- Holds back a spring-driven slider until a lid presses on it from above.
- Datum: its own vertical axis, at the underside of the 3 mm deck it slides in, through a 2.5 mm hole.
- The slider's catch passes beside the axis, from 2.6 to 4.6 mm away, with its lower edge 1.2 mm below the deck. It pushes sideways with about 2.3 N.
- Raised, the pin must overlap the catch by 0.8 mm. Pushed down 1.5 mm, it must let the catch run over it.
- Under the catch, 2.7 mm of height is open.
- The lid's 2.5 mm rod waits 10.45 mm above the deck's underside.
- A light spring, 3.2 mm outside, stands on the deck and lifts the pin.
- 40,000 trips without oil, 2,000 pins a year.

All faces can be round, so the pin is turned from 420 stainless, hardened and ground. A round foot needs no keying: it meets the catch alike however the pin has turned.

The foot is 8 mm across and 0.8 mm thick. Its 4 mm radius reaches 1.4 mm into the path of a catch that starts 2.6 mm from the axis.

A 3.8 mm collar rises 0.4 mm above the foot and stops against the deck. The foot's top is then 0.4 mm below the deck and 0.8 mm above the catch's lower edge, the overlap that was asked for. After 1.5 mm of push it is 0.7 mm below that edge.

The shank is 2.46 mm, a free fit in the hole. At 11.5 mm overall, the raised pin ends 10.3 mm above the deck's underside, 0.15 mm short of the rod, so a closed lid doesn't trip it. A groove near the top takes a clip for the spring to lift.

CAD program (FreeCAD, mm):

```python
"""Release pin. z = 0 is the foot's underside, 1.2 below the deck's underside when the pin is raised."""

import FreeCAD as App
import Part
from FreeCAD import Vector

TRACK_Z = (2.5, 23.5)
BREAK = 0.3
RELEASE_D = 2.5
RELEASE_L = 11.5
RELEASE_Z = 21.5
RELEASE_FOOT_D = 8
RELEASE_FOOT_T = 0.8
RELEASE_COLLAR, CLIP_Z, CLIP_D, CLIP_T, CLIP_GROOVE, LATCH = 3.8, 9, 1.9, 0.5, 0.6, 0.8
RELEASE_SHANK, RELEASE_COLLAR_L = RELEASE_D - 0.04, TRACK_Z[1] - RELEASE_Z - LATCH

pin = Part.makeCylinder(RELEASE_SHANK / 2, RELEASE_L - BREAK)
tip = Part.makeCone(RELEASE_SHANK / 2, RELEASE_SHANK / 2 - BREAK, BREAK, Vector(0, 0, RELEASE_L - BREAK))
foot = Part.makeCylinder(RELEASE_FOOT_D / 2, RELEASE_FOOT_T)
collar = Part.makeCylinder(RELEASE_COLLAR / 2, RELEASE_COLLAR_L)  # stops under the deck
groove_base = Vector(0, 0, CLIP_Z + CLIP_T - CLIP_GROOVE)
groove = Part.makeCylinder(RELEASE_D, CLIP_GROOVE, groove_base).cut(
    Part.makeCylinder(CLIP_D / 2, CLIP_GROOVE, groove_base)
)

result = pin.multiFuse([tip, foot, collar]).cut(groove).removeSplitter()
Part.show(result)
```
